Each robot has two round openings in its upper arm, one at either end, and both need closing: 800 pieces a year. An opening is 132 mm across in a flat milled rim that reaches out to 165 mm, with six M5 threads evenly spaced on a 148 circle. On the centre line a conduit fitting passes through. Its thread is M32 × 1.5 and 10 mm long, and its lock nut is 5 mm thick and 38 mm across flats. The conduit flexes with the arm and tugs at the fitting. The joint is made with liquid sealant and has to keep out dust and splashes to IP54.

A flat disc does the whole job, so it is cut from S235 sheet by laser. At 800 a year in one simple shape, a stamping tool would save little.

At 3 mm thick, the plate and the 5 mm nut take 8 of the fitting's 10 mm of thread, so the nut engages fully. The disc is 162 mm across, 1.5 mm inside the rim all round, and overlaps the opening by 15 mm.

Six 5.5 mm holes on the 148 circle leave 5.2 mm of land toward the opening, where the sealant must be unbroken, and 4.2 mm outside. The middle hole is 32.4 mm: the thread drops through, and the fitting's shoulder and nut cover the gap.

CAD program (build123d, mm):

```python
"""Hub cap."""

import math
from collections import namedtuple
from build123d import *

Bolts = namedtuple("Bolts", "size length grip points")
Pocket = namedtuple("Pocket", "face outline top floor")
Tapped = namedtuple("Tapped", "face points size top depth through pitch", defaults=[False, None])
CENTRE = ((0, 0),)


def polar(r, angle, about=(0, 0)):
    return about[0] + r * math.cos(math.radians(angle)), about[1] + r * math.sin(math.radians(angle))


def circle(d, count, start=0, about=(0, 0)):
    return tuple(polar(d / 2, start + 360 * k / count, about) for k in range(count))


PITCH = {3: 0.5, 4: 0.7, 5: 0.8, 6: 1, 8: 1.25, 10: 1.5, 12: 1.75, 16: 2, 20: 2.5}
CLEAR = {3: 3.4, 4: 4.5, 5: 5.5, 6: 6.6, 8: 9, 10: 11, 12: 13.5}
PLATE_T = 3
HUB_CAP_D = 162
HUB_CAP_T = PLATE_T
HUB_CAP_BOLTS = Bolts(5, 12, HUB_CAP_T, circle(148, 6))
GROUND = Location()


def sense(face):
    return 1 if face[0] == "+" else -1


def point(face, level, u=0, v=0):
    return Vector({"x": (level, u, v), "y": (u, level, v), "z": (u, v, level)}[face[1]])


def at(face, level, u=0, v=0):
    """A place whose z looks the way that the face does."""
    return Plane(point(face, level, u, v), point(face, 0, 1, 0), point(face, sense(face))).location


def tangents(outline, grow=0):
    """Start, middle and end of each arc of an outline."""
    rings = [(u, v, r + grow) for u, v, r in outline]
    ways = [math.degrees(math.atan2(b[1] - a[1], b[0] - a[0]) - math.acos((a[2] - b[2]) / math.dist(a[:2], b[:2]))) for a, b in zip(rings, rings[1:] + rings[:1])]
    arcs = []
    for (u, v, r), come, go in zip(rings, ways[-1:] + ways, ways):
        turn = (go - come) % 360 if r > 0 else -((come - go) % 360)
        arcs.append([polar(r, come + turn * t, (u, v)) for t in (0, 0.5, 1)])
    return arcs


def contour(face, level, outline, grow=0):
    arcs = [[point(face, level, *p) for p in arc] for arc in tangents(outline, grow)]
    return Wire([edge for arc, onward in zip(arcs, arcs[1:] + arcs[:1]) for edge in (Edge.make_three_point_arc(*arc), Edge.make_line(arc[2], onward[0]))])


def prism(face, outline, start, end, grow=0):
    return Solid.extrude(Face(contour(face, start, outline, grow)), point(face, end - start))


def half_section(*corners):
    """The sketch of a round piece about z: corners (r, z), or (r, z, radius) where they are rounded."""
    with BuildSketch(Plane.XZ) as sketch:
        Polygon(*[c[:2] for c in corners], align=None)
        for r, z, radius in (c for c in corners if len(c) == 3):
            fillet(sketch.vertices().sort_by_distance((r, z, 0))[0], radius)
    return sketch.sketch


def turned(place, *corners):
    return Solid.revolve(half_section(*corners).face(), 360, Axis.Z).moved(place)


def drill_depth(cut):
    return cut.depth + (0 if cut.through else math.ceil(2 * PITCH[cut.size]))


def machine(*cuts, frame=GROUND):
    """Takes bores, pockets and tapped holes out of the part being built."""
    tools = []
    for cut in cuts:
        if isinstance(cut, Pocket):
            tools.append(prism(cut.face, cut.outline, cut.top, cut.floor))
            continue
        if isinstance(cut, Tapped):
            r, deep = cut.size / 2, drill_depth(cut)
            core = r - (cut.pitch or PITCH[cut.size]) / 2
            wall = [(r, 0), (r, -cut.depth)] + ([] if cut.through else [(core, -cut.depth), (core, -deep)])
        else:
            r, deep = cut.d / 2, abs(cut.top - cut.floor)
            wall = ([(r + cut.lead, 0), (r, -(cut.lead_l or cut.lead))] if cut.lead else [(r, 0)]) + [(r, -deep)]
        tool = turned(GROUND, (0, 0), *wall, (0, -deep))
        tools += [tool.moved(at(cut.face, cut.top, *p)) for p in cut.points]
    add([tool.moved(frame) for tool in tools], mode=Mode.SUBTRACT, clean=False)


Sheet = namedtuple("Sheet", "outline t windows holes drilled", defaults=[(), (), ()])
HUB_CAP = Sheet(HUB_CAP_D, HUB_CAP_T, (), [(HUB_CAP_BOLTS.points, CLEAR[5]), (CENTRE, 32.4)])
sheet = HUB_CAP

with BuildPart() as piece:
    with BuildSketch():
        if isinstance(sheet.outline, int):
            Circle(sheet.outline / 2)
        else:
            add(Face(contour("+z", 0, sheet.outline)))
        for window in sheet.windows:
            add(Face(contour("+z", 0, window)), mode=Mode.SUBTRACT)
        for points, d in sheet.holes:
            with Locations(*points):
                Circle(d / 2, mode=Mode.SUBTRACT)
    extrude(amount=sheet.t)
    if sheet.drilled:
        machine(*sheet.drilled)

result = piece.part
```
